The nose of a 1.36 kg combat robot slides on the arena floor on two of these, one beside each fork plate; six a year.

Take the rear of two 4.5 mm holes in the fork plate as datum. The other hole is 22.5 mm ahead at the same height. The floor lies 6.15 mm below the rear hole and 5.4 mm below the front one. The fork plate's lower edge runs about 1 mm above the floor there, and 0.8 mm at its tip, 44 mm ahead. Behind, the frame's edge slopes from 10.3 mm back at 4 mm up to 17.5 mm back at its lowest corner, 0.48 mm above the floor. Don't touch it.

M4 button heads, 7.6 mm across, bear on the outer face. In the worst case one skid carries the robot and an opponent, 27 N. The floor is painted plywood with grit and joints to slide over.

The part wears, slides and costs little, so it is routed from 6.35 mm white polyethylene plate.

The sole follows the floor line and not the line of the holes, so it lies flat when the robot stands. It is 28 mm long between its corners. Radii of 5 mm at both ends let it ride over floor joints and leave about 23 mm flat. Under 27 N that is 27/(23 × 6.35) = 0.18 MPa, far below what the plastic bears.

The ends slope up from the sole. The rounded rear corner passes the frame's edge with 0.8 mm. The top is level, 4 mm above the holes.

The screw heads' lowest points are about 1.5 mm above the floor. As the skid wears, the nose sinks about the wheel axle, which is 123 mm behind the middle of the sole, 95 mm behind the frame's lowest corner and 156 mm behind the fork plate's tip. At rest the frame's corner meets the floor first, after 0.48 × 123/95 = 0.62 mm of wear, and the tip right after it, at 0.82 × 123/156 = 0.65 mm. On the move the tip touches sooner. The wheels roll over their spikes, which lift the axle by up to 38.1 − 36.8 = 1.3 mm. The robot then tips about the front of the sole, 135 mm ahead of the axle, and the fork plate's tip, 21 mm further ahead, sinks by 1.3 × 21/135 = 0.2 mm. It meets the floor after (0.82 − 0.2) × 123/156 = 0.49 mm of wear. So 0.45 mm of wear is the time to change the skid.

The part in CadQuery (millimetres):

```python
"""Skid. The origin is on the wheel axle, x rearward and y up; the datum, the rear hole, is at (-113.7, -26.7)."""

import math
import cadquery as cq


def sin(degrees):
    return math.sin(math.radians(degrees))


def cos(degrees):
    return math.cos(math.radians(degrees))


CLEAR = {2: 2.2, 3: 3.4, 4: 4.5}  # for metric screws
SPIKE_R, SPIKES = 38.1, 12
PITCH = 2  # nose down
AXIS_HEIGHT = SPIKE_R * cos(180 / SPIKES)  # each wheel stands on two spikes


def floor_z(y):
    return -(AXIS_HEIGHT + y * sin(PITCH)) / cos(PITCH)


SKID_T, SKID_TOP, SKID_ENDS, SKID_SOLE = 6.35, -22.7, (-102.6, -147.8), (-110.5, -138.5)
SKID_BOLTS = [(-113.7, -26.7), (-136.2, -26.7)]


def skid_outline():
    return [*[(y, SKID_TOP) for y in SKID_ENDS], *[(y, floor_z(y)) for y in SKID_SOLE[::-1]]]


skid = (
    cq.Workplane("XY")
    .polyline(skid_outline())
    .close()
    .extrude(SKID_T)
    .edges("|Z and (not >Y)")
    .fillet(5)
    .edges("|Z and >Y")
    .fillet(1.2)
    .faces(">Z")
    .workplane(origin=(0, 0, 0))
    .pushPoints(SKID_BOLTS)
    .hole(CLEAR[4])
)

result = skid
```
